- A charging station's head slides down into an aluminium post. One spring on each side keeps the seated head centred and quiet.
- It sits on the head's side wall, in a gap of 8.4 mm to the post's inner wall.
- Datum: the lower of two 3.1 mm holes in the head's wall. The other is 10 mm above it.
- The post's top edge is 54 mm above the datum when the head is seated.
- The head can shift 1 mm to either side before its flange meets the post.
- The head goes in and out from above, by hand, only for service. The spring must slide over the post's edge without catching.
- Damp air and drips, -30 to 50 °C.
- 8,000 a year.

The spring has to bridge 8.4 mm, press lightly, and enter the post from above. A bowed strip of stainless spring steel, 12 × 0.5 mm, does this and doesn't rust in the damp gap. At 8,000 a year, a progressive die that pierces, cuts and bends it pays.

The flat foot is at the lower end, with two rivet holes 10 mm apart, so the strip can't turn. From there it rises at about 27° to its crown. As the head comes down, the post's edge meets this slope first and presses the spring in gradually.

The crown is a short flat, 32 to 38 mm above the datum, so it bears on the post's wall and not on its edge. It stands 0.3 mm higher than the gap, and the die bends it 3° further, which preloads it.

Past the crown the free end bends back toward the head, so its cut edge can't scrape the post. It stops almost 3 mm short of the head's wall and leaves the spring room to give when the head shifts by 1 mm.

The model, in build123d:

```python
"""Side spring. Bowed strip that presses on the wall of the post, here called the shell.
Y is up, with the datum hole at Y = 122; Z is outward from the head's wall."""

from math import radians, tan
from build123d import *

DRAFT = 1
SHELL_HALF = 100
SHELL_WALL = 4
ROOM_HALF = 88
SPRING_Z, SPRING_RIVETS, SPRING_T, SPRING_W, SPRING_R, RIVET_HOLE = -25, (122, 132), 0.5, 12, 3, 3.1  # side springs
SPRING_EDGE, SPRING_CROWN, SPRING_TIP, SPRING_PRESS = 6, (22, 28), 38, 0.3  # past a rivet: the foot's ends, the crown, the tip


def lean(length, angle=DRAFT):
    return length * tan(radians(angle))


def rounds(places, z0, z1, d, mode=Mode.ADD):
    with Locations(*[(p if isinstance(p, Location) else Pos(*p)) * Pos(0, 0, (z0 + z1) / 2) for p in places]):
        Cylinder(d / 2, abs(z1 - z0), mode=mode)


def holes(places, z0, z1, d):
    rounds(places, z0, z1, d, Mode.SUBTRACT)


def drawn(sketch, root, tip, draft=DRAFT, mode=Mode.ADD, on=Plane.XY):
    """Extrudes a sketch from root to tip, narrowing toward the tip."""
    plane = on.offset(root)
    extrude(plane * sketch, abs(tip - root), dir=plane.z_dir * (1 if tip > root else -1), taper=draft, mode=mode)


def strip(points, t, r):
    """Section of bent sheet along its middle line; r is the inside radius."""
    with BuildSketch() as sketch:
        with BuildLine():
            FilletPolyline(*points, radius=r + t / 2)
        trace(line_width=t)
    return sketch.sketch


def spring_path():
    t, y = SPRING_T, SPRING_RIVETS[1]
    crown = SHELL_HALF - SHELL_WALL - ROOM_HALF + lean(-SPRING_Z) + SPRING_PRESS - t / 2
    return [(SPRING_RIVETS[0] - SPRING_EDGE, t / 2), (y + SPRING_EDGE, t / 2), *[(y + up, crown) for up in SPRING_CROWN], (y + SPRING_TIP, 3)]


with BuildPart() as spring:
    drawn(strip(spring_path(), SPRING_T, SPRING_R), -SPRING_W / 2, SPRING_W / 2, 0, on=Plane.YZ)
    holes([(0, y) for y in SPRING_RIVETS], 0, SPRING_T, RIVET_HOLE)

result = spring.part
```
